- The chest half of a toy robot's body, seen and handled by children and dropped from 0.8 m.
- Datum: middle of the wheel axle, y to the back, z up. It meets the rear shell at y 0.
- Wheels turn at x ±34.3; axle bearings, 6.4 across, leave the body at z 0.
- Button: 31.4 x 20.6 cap centred at z 21.3, its flange stopping at y −17.5.
- Switch board: front face at y −13.2, screws at x ±20.5, z 21.3.
- Microphone: 8 mm rubber boot at z −1.7, front at y −25.4, needs a sound opening.
- Arms: 9 mm balls at x ±24.8, z 30.7, each braked by a 5 mm rubber pad on its inner side. A 6 mm stem leaves each ball outward, 21.5° above level, and needs 14° of swing and 6.5° of lift each way.
- Head: floor 1.7 thick with a 22.2 x 16.2 oval hole, resting at z 37.8.
- Screws from behind at x ±26.5, z −8.3, ending in this part from y −3.6; screws from the front at x ±10.8, z 44.5.
- Chassis plate, 60.4 wide, closes the bottom up to z −11.2.
- 200,000 a year.

The shell must look clean outside and hold its neighbours inside. ABS takes the knocks and a polished surface. It is injection moulded with the pull along y, so every boss, rib and half-hole opens to the seam and no slide is needed. The wall is 1.7 mm.

Screw bosses are 4.6 mm across, with pilots for 2.2 mm tapping screws. The button's opening is 31.6 x 20.8 at the stop, 0.1 mm clear of the cap all round, and a sleeve behind it gives the flange its seat.

Half of each arm's ball lies on 0.8 mm ribs at the seam; the rear shell closes the cup. A forked rib reaches 3 mm past the seam, so it holds the rubber pad on its own before the rear shell goes on. The microphone's boot presses into a 7.8 mm ring behind a 4.5 x 1.5 slot.

Half of a flanged neck stands on top. Its flange overlaps the head's floor with 0.25 mm of play.

Sink marks would show in the polish, so the ribs have only 0.25° of draft, which brings them to 1.0 mm where they meet the front wall, 59% of it where 60% is the usual limit. At 1.1 mm and the 0.6° used elsewhere they would be 1.5 mm there, 88%. The microphone's ring has a 0.9 mm wall for the same reason. The forked ribs are 0.7 mm past the seam, so the shoulder pads' designer is asked for grooves 0.6 mm wide instead of 0.9.

The lower pilots go 20 mm deep and the switch board's 9, to within about 0.3 mm of the front wall; at 17 mm the lower bosses would be solid for their last 3 mm. To hold their screws, all four bosses still have walls of 1.6 to 1.8 mm at the foot. A groove about 1 mm wide round each foot therefore thins the front wall there from 1.7 to 1.2 mm, by 29%, the usual relief where a boss must be thicker than 60% of the wall.

The model, in build123d:

```python
"""Front shell."""

import math
from functools import cache
from build123d import *

WALL = 1.7
FOOT_WALL = 1.2  # the front wall in the groove round a boss's foot
RIB = 0.8
DRAFT = 0.6
FINE_DRAFT = 0.25  # keeps the ribs under 60% of the front wall where they meet it
RIGHT, BACK, UP = Vector(1, 0, 0), Vector(0, 1, 0), Vector(0, 0, 1)
SIDES = (1, -1)
BOSS_D = 4.6
PILOT_D = 1.75
CLEAR_D = 2.4
TYRE_R = 27.5
EYE_Z = 97
HEAD_ROWS = ((-30, 45, 32.5, -32.3), (-15, 44.7, 32.1, -32), (0, 44.3, 31.4, -31.7), (15, 43.6, 30.1, -31.3), (27, 42.1, 28.2, -30.5),
             (37, 39.2, 25.2, -28.7), (44, 34.8, 21.3, -25.4), (48, 28.8, 16.4, -20.5), (50, 20, 10.5, -14))
HEAD_FLOOR = HEAD_ROWS[2][3]
CHEST_BOARD, CHEST_Y, CHEST_SCREWS = (48, 12, 1), -12.2, ((20.5, 0), (-20.5, 0))
BODY_ROWS = ((-23, 32.5, 14.5, 31, 0.8, 3.5), (-20.5, 33, 18, 34.5, 0.8, 3.2), (-17, 33.3, 21.3, 37.5, 0.8, 2), (-12, 33.4, 24.6, 40.3, 0.8, 0.5),
             (-6, 33.5, 27, 42, 0.8, 0), (0, 33.5, 28.1, 43, 0.75, 0), (7, 33.5, 28.3, 43.3, 0.7, 0), (14, 33.4, 27, 43.3, 0.6, 0), (21, 32.8, 24.8, 43, 0.45, 0),
             (27, 31, 22.8, 42, 0.35, 0), (31.5, 29, 21.5, 40.8, 0.3, 0), (34.5, 27.8, 20.4, 39.5, 0.3, 0), (37, 26, 18.6, 37.5, 0.3, 0))
BODY_TOP, BODY_BOTTOM, BACK_FULLNESS, BODY_DRAFT = 36.5, -22.7, 0.35, 1.1
BELLY_X = 30.3
BELLY_FRONT_TOP = -11.2
BELLY_REAR_TOP = -14
BELLY_CORNER = 10
CRESCENT_X, CRESCENT_LOW, CRESCENT_TOP, CRESCENT_FLOOR = 14.7, -10, -7.5, -23.4
MIC_Z, MIC_SLOT, MIC_DISH, MIC_DISH_FLOOR = -1.7, (4.5, 1.5), (8, 3), -27.3
MIC_SEAT = -25.4
BOOT_D = 8
DIMPLE_X, DIMPLE_Z = 29.8, -6
BUTTON = ((0, -10.2), (5, -10.1), (9.5, -9.7), (12.8, -8.5), (14.7, -6.2), (15.4, -3.2), (15.6, 0), (15.4, 3.3), (14.6, 6.2), (12.6, 8.4), (9.3, 9.6), (5, 10.1), (0, 10.2))
BUTTON_Z = 21.3
BUTTON_STOP = -17.5
BUTTON_PLAY = 0.2
COLLAR, NECK_SEAT = (19, 17), EYE_Z + HEAD_FLOOR - TYRE_R
NECK, NECK_FLANGE, NECK_TOP, NECK_SCREW = (11, 8), (13.5, 10.5), 41.9, (10.8, 44.5)
NECK_LUGS = {-1: 3.6, 1: 7.8}
NECK_PLAY = 0.25
BODY_SCREW, CASE_EAR, LUG_T = (26.5, -8.3), 1.8, 1.8
ARM_PIVOT = (24.8, 30.7)
ARM_BALL_D = 9
ARM_STEM_D = 6
CUP_RIBS = (1, -2.4)
MOUTH_RISE, MOUTH_YAW, MOUTH_LIFT = 21.5, 14, 6.5  # the stem's way out of the socket, and how far it swings and lifts each way
PAD_D, PAD_WAIST, PAD_T, PAD_SQUEEZE = 5, 3, 1.2, 0.3
PAD_RIB_X = ARM_PIVOT[0] - ARM_BALL_D / 2 + PAD_SQUEEZE - PAD_T - RIB / 2
SPIGOT_D = 6.4


def slope(angle):
    return math.tan(math.radians(angle))


def facing(at, way):
    """The plane at a point that looks along way; its x is the robot's x, or the robot's y where way runs nearly along x."""
    return Plane(at, x_dir=BACK if abs(Vector(way).X) > 0.9 else RIGHT, z_dir=way)


def post(tip, way, long, d, draft=DRAFT):
    """A boss or a hole, d across at its tip, that widens along way."""
    if not draft:
        return Solid.make_cylinder(d / 2, long, Plane(tip, z_dir=way))
    return Solid.make_cone(d / 2, d / 2 + long * slope(draft), long, Plane(tip, z_dir=way))


def blade(tip, way, long, wide, high, draft=DRAFT):
    """A rib or a slot, wide x high at its tip, that widens along way."""
    grow = long * slope(draft)
    wedge = Solid.make_wedge(wide, long, high, -grow, -grow, wide + grow, high + grow)
    return wedge.moved(facing(tip, way).location * Rot(90, 0, 0) * Pos(-wide / 2, 0, -high / 2))


def pilot(mouth, way, deep, d=PILOT_D):
    """The blind hole for a tapping screw, with its lead-in."""
    return post(mouth, way, deep, d + 0.1, -DRAFT) + post(mouth, way, 0.3, d + 0.6, -45)


def bar(x, y, z):
    """The box between three pairs of limits."""
    return Solid.make_box(*(abs(b - a) for a, b in (x, y, z)), Plane((min(x), min(y), min(z))))


def layer(low, high):
    """All that lies between two heights, drafted both ways from the seam of the body shells."""
    fall = min(60 * slope(BODY_DRAFT), (high - low) / 2 - 0.1)
    far = fall / slope(BODY_DRAFT)
    corners = [(0, low), (far, low + fall), (far, high - fall), (0, high), (-far, high - fall), (-far, low + fall)]
    return Solid.extrude(Face(Wire.make_polygon([(-60, y, z) for y, z in corners])), RIGHT * 120)


def oval(half_axes, low, high, grow=0):
    """An upright elliptic cylinder."""
    rim = Edge.make_ellipse(half_axes[0] + grow, half_axes[1] + grow, Plane.XY.offset(low))
    return Solid.extrude(Face(Wire([rim])), UP * (high - low))


def lens(long, wide, deep):
    """A spindle along x that cuts a lens-shaped scoop, deep under z = 0."""
    radius = (wide**2 / 4 + deep**2) / (2 * deep)
    bow = (long**2 / 4 + deep**2) / (2 * deep)
    end = 0.6 * long
    arc = Edge.make_three_point_arc((-end, 0, end**2 / (2 * bow) - radius), (0, 0, -radius), (end, 0, end**2 / (2 * bow) - radius))
    half = Face(Wire([arc, *Wire.make_polygon([arc @ 1, (end, 0, 0), (-end, 0, 0), arc @ 0], close=False).edges()]))
    return Solid.revolve(half, 360, Axis.X).moved(Pos(0, 0, radius - deep) * Rot(180, 0, 0))


@cache
def stations(half):
    """Points round a symmetric outline in the xz plane, each with its outward normal."""
    curve = Edge.make_spline([Vector(x, 0, z) for x, z in half], tangents=[RIGHT, -RIGHT])
    right = [(curve @ (k / 24), BACK.cross(curve % (k / 24))) for k in range(25)]
    return right + [tuple(Vector(-v.X, 0, v.Z) for v in station) for station in right[-2:0:-1]]


def loop(points):
    way = (points[1] - points[-1]) / 2
    return Wire([Edge.make_spline([*points, points[0]], tangents=[way, way], parameters=list(range(len(points) + 1)), scale=False)])


def even(rows, count):
    """Rows at even steps, on curves through the given ones that never overshoot them."""
    steps = [math.hypot(b[0] - a[0], max(abs(v - u) for u, v in zip(a[1:], b[1:]))) for a, b in zip(rows, rows[1:])]
    rates = [[(v - u) / h for u, v in zip(a, b)] for a, b, h in zip(rows, rows[1:], steps)]
    slopes = [rates[0], *([2 * p * q / (p + q) if p * q > 0 else 0 for p, q in zip(a, b)] for a, b in zip(rates, rates[1:])), rates[-1]]
    out = []
    for i in range(count):
        s, k = i * sum(steps) / (count - 1), 0
        while k < len(steps) - 1 and s > steps[k]:
            s, k = s - steps[k], k + 1
        t, h = s / steps[k], steps[k]
        out.append([(1 + 2 * t) * (1 - t) ** 2 * a + t * (1 - t) ** 2 * h * p + t * t * (3 - 2 * t) * b + t * t * (t - 1) * h * q for a, b, p, q in zip(rows[k], rows[k + 1], slopes[k], slopes[k + 1])])
    return out


def outline(half, y, grow=0):
    return loop([point + normal * grow + BACK * y for point, normal in stations(half)])


def stack(half, *levels):
    """A solid through an outline that is grown by so much at each (y, grow)."""
    return Solid.make_loft([outline(half, y, grow) for y, grow in levels], ruled=True)


def quarter(z, half_wide, deep, fullness, hollow, side, way):
    lean = deep * slope(BODY_DRAFT)
    poles = [(half_wide, 0), (half_wide - lean * fullness, deep * fullness), (half_wide - lean, deep), (half_wide - lean, deep), (half_wide * fullness, deep - hollow), (0, deep - hollow)]
    return Edge.make_bezier(*[Vector(side * x, way * y, z) for x, y in poles])


@cache
def drum(way, inset=0):
    """The front (-1) or rear (1) half of the body's skin, or what lies an inset under it, which runs out past the seam."""
    rows, sections = even(BODY_ROWS, 16), []
    for k, (z, half_wide, front, back, fullness, hollow) in enumerate(rows):
        before, after = rows[max(k - 1, 0)], rows[min(k + 1, len(rows) - 1)]
        across = [inset * math.hypot(1, (after[i] - before[i]) / (after[0] - before[0])) for i in (1, 2, 3)]
        x = half_wide - across[0]
        shape = (front - across[1], fullness, hollow) if way < 0 else (back - across[2], BACK_FULLNESS, 0)
        closing = [(x, 0, z), (x, -way * inset, z), (-x, -way * inset, z), (-x, 0, z)] if inset else [(x, 0, z), (-x, 0, z)]
        sections.append(Wire([quarter(z, x, *shape, 1, way), quarter(z, x, *shape, -1, way), *Wire.make_polygon(closing, close=False).edges()]))
    return Solid.make_loft(sections)


def body_skin(way, inset=0):
    return drum(way, inset) & layer(BODY_BOTTOM + inset, BODY_TOP - inset)


def on_chest(x, z):
    """The point of the chest that is seen at x, z from the front, and its normal."""
    return drum(-1).faces().filter_by(lambda f: f.center().Y < -5 and f.center().X > 1)[0].find_intersection_points(Axis((x, -60, z), BACK))[0]


def belly_opening(way, grow=0):
    """What the belly plate takes of the front or the rear shell."""
    top = BELLY_FRONT_TOP if way < 0 else BELLY_REAR_TOP
    with BuildPart() as opening:
        with BuildSketch(facing((0, 0, top - 12), BACK * way)):
            RectangleRounded(2 * (BELLY_X + grow), 24 + 2 * grow, BELLY_CORNER + grow if way < 0 else 6 + grow)
        extrude(amount=50, taper=DRAFT)
    return opening.part


def arm_socket(side):
    """The ball's seat and its mouth, whose rim stops the stem when the arm is swung or pressed down."""
    way = Vector(side * math.cos(math.radians(MOUTH_RISE)), 0, math.sin(math.radians(MOUTH_RISE)))
    seat = facing((side * ARM_PIVOT[0], 0, ARM_PIVOT[1]), way)
    across = lambda out, swing: 2 * out * slope(swing) + ARM_STEM_D / math.cos(math.radians(swing))
    with BuildPart() as mouth:
        for out in (1.5, 6):
            with BuildSketch(seat.offset(out)):
                RectangleRounded(across(out, MOUTH_YAW), across(out, MOUTH_LIFT), ARM_STEM_D / 2)
        loft(ruled=True)
    return [Solid.make_sphere(ARM_BALL_D / 2).moved(seat.location), mouth.part]


def seam_openings():
    """Holes that lie half in each body shell: axle spigots, arm sockets and the neck's bore."""
    return [*[post((side * 30, 0, 0), RIGHT * side, 5, SPIGOT_D + 0.2, 0) for side in SIDES], *arm_socket(1), *arm_socket(-1), oval(NECK, BODY_TOP - 4, NECK_TOP, -1.6)]


def body_shell(way, inner_features, grooves):
    """What both body shells have: the wall, the collar and the flanged neck."""
    half = bar((-50, 50), (0, way * 60), (-30, 60))
    with BuildPart() as room:
        add(body_skin(way, WALL))
        add(grooves)
        add(inner_features, mode=Mode.SUBTRACT)
    with BuildPart() as neck:
        add(oval(COLLAR, BODY_TOP - 1, NECK_TOP) & layer(0, NECK_SEAT))
        add(oval(NECK, BODY_TOP - 1, NECK_TOP - 1))
        add(oval(NECK_FLANGE, BODY_TOP, NECK_TOP + 1) & layer(NECK_SEAT + WALL + NECK_PLAY, NECK_TOP))
        add(half, mode=Mode.INTERSECT)
    with BuildPart() as shell:
        add(body_skin(way))
        add(room.part, mode=Mode.SUBTRACT)
        add(neck.part)
        add([belly_opening(way), *seam_openings()], mode=Mode.SUBTRACT)
        for side in SIDES:  # lugs for the neck screws
            with BuildSketch(facing((side * NECK_SCREW[0], 0, NECK_SCREW[1]), BACK * way)):
                Circle(BOSS_D / 2)
                with Locations((0, way * 1.7)):
                    Rectangle(3, 3.4)
            extrude(amount=NECK_LUGS[way], taper=DRAFT)
    return shell.part


def crescent(y, grow=0):
    """The scoop over the belly plate, from its floor at y outward."""
    def rim(y, g):
        ends = [(side * (CRESCENT_X + g), y, CRESCENT_LOW + 0.3) for side in SIDES]
        top = Edge.make_spline([ends[0], (10, y, CRESCENT_TOP - 0.7 + g), (0, y, CRESCENT_TOP + g), (-10, y, CRESCENT_TOP - 0.7 + g), ends[1]], parameters=[0, 1, 3, 5, 6])
        foot = [(side * (CRESCENT_X + g), y, CRESCENT_LOW - g) for side in SIDES]
        return Wire([top, *Wire.make_polygon([ends[1], foot[1], foot[0], ends[0]], close=False).edges()])
    return Solid.make_loft([rim(y, grow), rim(y - 7, grow + 0.15)], ruled=True)


def chest_recesses():
    """The crescent, the microphone's dish and slot, and a dimple at each side."""
    with BuildPart() as port:
        with BuildSketch(facing((0, MIC_DISH_FLOOR - 1.5, MIC_Z), BACK)):
            SlotOverall(MIC_DISH[0] + 0.8, MIC_DISH[1] + 0.8)
        extrude(amount=1.5, taper=20)
        with BuildSketch(facing((0, MIC_SEAT, MIC_Z), -BACK)):
            SlotOverall(*MIC_SLOT)
        extrude(amount=2.5)
    point, normal = on_chest(DIMPLE_X, DIMPLE_Z)
    dimple = lens(10, 1.6, 0.35).moved(Plane(point, x_dir=UP - normal * normal.Z, z_dir=normal).location)
    return [crescent(CRESCENT_FLOOR), port.part, dimple, dimple.mirror(Plane.YZ)]


def button_bore():
    return stack(BUTTON, (-30, BUTTON_PLAY + 0.15), (BUTTON_STOP, BUTTON_PLAY)).moved(Pos(0, 0, BUTTON_Z))


boss_y, board_y = -CASE_EAR - LUG_T, CHEST_Y - CHEST_BOARD[2]
bosses = [(side * BODY_SCREW[0], boss_y, BODY_SCREW[1]) for side in SIDES]
posts = [(x, board_y, BUTTON_Z + z) for x, z in CHEST_SCREWS]
mic, pads = Vector(0, MIC_SEAT, MIC_Z), [Vector(side * PAD_RIB_X, 0, ARM_PIVOT[1]) for side in SIDES]
# Round the foot of each boss, against sink marks; the bosses themselves are left standing in them
grooves = [post(tip, -BACK, 28, BOSS_D + 2.5, -FINE_DRAFT) & drum(-1, FOOT_WALL) for tip in bosses + posts]
features = [*[post(tip, -BACK, 28, BOSS_D) for tip in bosses + posts],
            stack(BUTTON, (-30, BUTTON_PLAY + 1.45), (BUTTON_STOP, BUTTON_PLAY + 1.2)).moved(Pos(0, 0, BUTTON_Z)),
            post(mic + BACK * 4.5, -BACK, 9, BOOT_D + 2 * RIB), crescent(CRESCENT_FLOOR + 1.3, 1.5),
            *[blade(pad + UP * 2, -BACK, 30, RIB, 10, FINE_DRAFT) for pad in pads],
            *[blade((side * (PAD_RIB_X + 6), 0, ARM_PIVOT[1] + z), -BACK, 30, 12, RIB, FINE_DRAFT) for side in SIDES for z in CUP_RIBS]]
with BuildPart() as shell:
    add(body_shell(-1, features, grooves))
    for side, pad in zip(SIDES, pads):  # the pad's rib reaches past the seam, so that it holds the pad on its own
        add(blade(pad + Vector(0, 3, 0.3), -BACK, 3, RIB - 0.1, 6.5))
        add([post(pad - RIGHT, RIGHT, 2, PAD_WAIST, 0), blade(pad, BACK, 4, 2, PAD_WAIST, 3), post(pad + RIGHT * side * (RIB / 2 + 0.05), RIGHT * side, 2, PAD_D + 0.4, 0)], mode=Mode.SUBTRACT)
    add([button_bore(), post(mic, BACK, 5, BOOT_D - 0.2), *chest_recesses()], mode=Mode.SUBTRACT)
    add([*[pilot(tip, -BACK, 20) for tip in bosses], *[pilot(tip, -BACK, 9) for tip in posts]], mode=Mode.SUBTRACT)
    add([post((side * NECK_SCREW[0], 0, NECK_SCREW[1]), -BACK, NECK_LUGS[-1], CLEAR_D, 1) for side in SIDES], mode=Mode.SUBTRACT)

result = shell.part
```
